A mower's nose rolls on a pivot in front of its body, and grass, sand and water must stay out of that joint.
- Datum: pivot axis at the nose's wall, z towards the body, mm.
- On the nose, a disc of 43 diameter reaches from z 1.1 to 5. On the body, another of about 43 reaches from z 50.5 to 58.9.
- Between them, fixed ribs reach a diameter of 39.2. Outside there is room up to 60.
- The nose rolls ±10° against the body, all day long.
- The body side is fitted first. Then the nose is pushed in from the front, and its end must be held back until the joint is together.
- Cable ties 2.5 wide are available.
- Sun, frost, hose jets.
- 4,000 pieces a year.

Rolling only twists the sleeve: at a radius of 22 mm, 10° is 3.8 mm over a folded length of 39.5, a shear of about 10%. Rubber takes that endlessly, and EPDM also stands sun and frost.

Six folds, 48 mm over their crests, let the front end be pushed back while the nose goes in. Their flanks slope at 45° and are about 1.1 mm thick, soft in twist. The inner roots stay just clear of the ribs.

Each end is a plain cuff, 2 mm thick with a bore of 42.4, slightly stretched over its disc; a cable tie draws it tight. The rear cuff is 5.2 mm long, enough for the 2.5 mm tie to sit away from the edge.

It is pressed round a mandrel that forms the inside. The finished bellows is blown off it with air, which the thin folds allow.

The model, in OpenSCAD:

```openscad
// Bellows.

$fn = 96;

FLANGE_R = 21.5;
FLANGE_T = 5;
RING_DEEP = 1.1;
// the bellows' rear cuff; a tie draws each cuff tight
CUFF_FROM = 50.5;
CUFF_TO = 55.7;
CUFF_BORE = FLANGE_R - 0.3;
CUFF_T = 2;
BELLOWS_R = 24;
BELLOWS_ROOT = 21.2;
FOLDS = 6;

ARC_STEPS = 10;

// The corner at p, between a and b, as an arc of radius r.
function corner(a, p, b, r) =
    let (
        u = (p - a) / norm(p - a),
        v = (b - p) / norm(b - p),
        turn = atan2(cross(u, v), u * v),
        side = sign(turn),
        heading = atan2(u.y, u.x),
        centre = p - u * r * tan(abs(turn) / 2) + side * r * [-u.y, u.x]
    )
    [for (i = [0 : ARC_STEPS])
        let (t = heading + turn * i / ARC_STEPS)
        centre + side * r * [sin(t), -cos(t)]];

// The plan (x, y, radius) with its corners rounded.
function outline(plan) =
    let (n = len(plan), points = [for (p = plan) [p[0], p[1]]])
    [for (k = [0 : n - 1])
        each plan[k][2] > 0
            ? corner(points[(k + n - 1) % n], points[k], points[(k + 1) % n], plan[k][2])
            : [points[k]]];

// A round piece from its half section (r, z, radius).
module revolved(profile) {
    rotate_extrude()
        polygon(outline(profile));
}

FOLDS_FROM = FLANGE_T + 3;
FOLDS_TO = CUFF_FROM - 3;
FOLD_LINE = [for (k = [0 : 2 * FOLDS])
    [k % 2 == 1 ? BELLOWS_R + 0.5 : BELLOWS_ROOT,
     FOLDS_FROM + k * (FOLDS_TO - FOLDS_FROM) / FOLDS / 2,
     1.3]];

bore = CUFF_BORE;
cuff = CUFF_BORE + CUFF_T;

module bellows() {
    revolved([
        [bore, RING_DEEP + 0.1, 0],
        [cuff, RING_DEEP + 0.1, 0],
        [cuff, FLANGE_T + 1, 0],
        each FOLD_LINE,
        [cuff, CUFF_FROM - 1, 0],
        [cuff, CUFF_TO, 0],
        [bore, CUFF_TO, 0],
        [bore, CUFF_FROM - 0.2, 0],
        for (k = [2 * FOLDS : -1 : 0]) [FOLD_LINE[k][0] - 1.6, FOLD_LINE[k][1], 0.8],
        [bore, FLANGE_T + 0.2, 0]
    ]);
}

bellows();
```
